The quill carries a revolving centre down onto the top of a blank and presses it there with 500 N. Side load at the centre is 100 N.

Heights are from the lower end of the housing, with the quill drawn in.

- Housing: 120 mm long, bore 39.975 to 40.00 mm.
- The quill's nose rests at -2. It feeds 50 mm down, and goes 3 mm up past home to eject the centre.
- Centre: No. 2 Morse stub shank, 17.78 mm at the nose, 41 mm long.
- Feed screw: M16 x 2, left-hand, thread ending at 48, then a 12 mm pin down to 39. Its collar's underside is at 115.
- A fixed 5.5 mm dog at 15 stops rotation. Its tip is 16.2 mm from the axis, and it must also end the downward feed.
- A brass-tipped lock presses at 25, opposite the dog.
- 120 a year.

The centre must run true to the sliding surface, so outside and Morse taper are turned in one holding, from C45 bar. The outside is 39.94 mm, nominally 0.035 to 0.06 mm under the bore.

At 113 mm long the quill ends 4 mm below the screw's collar, room for the 3 mm ejecting stroke. Fed out fully, 61 mm of it still lies in the housing.

The taper is 43 mm deep, 2 mm more than the shank, so the centre seats on its cone. Above it a short 14 mm bore lets the screw's pin through to the shank. The left-hand M16 thread fills the upper 67 mm.

The keyway is 5.7 mm wide, 0.2 mm more than the dog. Its length is 50 + 3 + 5.5 = 58.5 mm, so its upper end meets the dog at exactly 50 mm of feed. At least 7 mm of steel remains beneath it. The side under the brass lock stays plain.

CAD program (CadQuery, mm):

```python
"""Quill. z runs up from its nose, which rests at -2 in the brief's heights."""

import cadquery as cq

TAP_DRILL = {3: 2.5, 4: 3.3, 5: 4.2, 6: 5, 8: 6.8, 10: 8.5, 12: 10.2, 16: 14}

QUILL_TRAVEL = 50
QUILL_D, QUILL_L, QUILL_PLAY, QUILL_THREAD, QUILL_THREAD_L = 40, 113, 0.06, 16, 67  # the bore's hard coat takes 0.025 of the play; the thread is left-hand, so that the handwheel feeds clockwise
MORSE_2, MORSE_TAPER, MORSE_L = 17.78, 1 / 20.02, 43  # No. 2 Morse taper, stub length
DOG_Z, DOG_SLOT, DOG_DEEP, DOG_POINT = 17, 5.7, 4.2, (5.5, 4.3)  # above the quill's nose; ISO 4028
EJECT_TRAVEL = 3

QUILL_R, MORSE_END = (QUILL_D - QUILL_PLAY) / 2, (MORSE_2 - MORSE_L * MORSE_TAPER) / 2
QUILL_OUTSIDE = [(QUILL_R - 1, 0), (QUILL_R, 1), (QUILL_R, QUILL_L - 1), (QUILL_R - 1, QUILL_L)]
MORSE_SOCKET = [(MORSE_2 / 2, 0), (MORSE_END, MORSE_L), (TAP_DRILL[QUILL_THREAD] / 2, MORSE_L)]
DOG_SLOT_L, DOG_SLOT_Z = QUILL_TRAVEL + EJECT_TRAVEL + DOG_POINT[0], DOG_Z + (QUILL_TRAVEL - EJECT_TRAVEL) / 2

thread = [(QUILL_THREAD / 2, QUILL_L), (QUILL_THREAD / 2, QUILL_L - QUILL_THREAD_L), (TAP_DRILL[QUILL_THREAD] / 2, QUILL_L - QUILL_THREAD_L)]
quill = (
    cq.Workplane("XZ")
    .polyline(QUILL_OUTSIDE + thread + MORSE_SOCKET[::-1])
    .close()
    .revolve(360, (0, 0, 0), (0, 1, 0))
)
dog_slot = (
    cq.Workplane("XZ")
    .workplane(offset=QUILL_D / 2 - DOG_DEEP)
    .center(0, DOG_SLOT_Z)
    .slot2D(DOG_SLOT_L, DOG_SLOT, 90)
    .extrude(DOG_DEEP)
)

result = quill.cut(dog_slot)
```
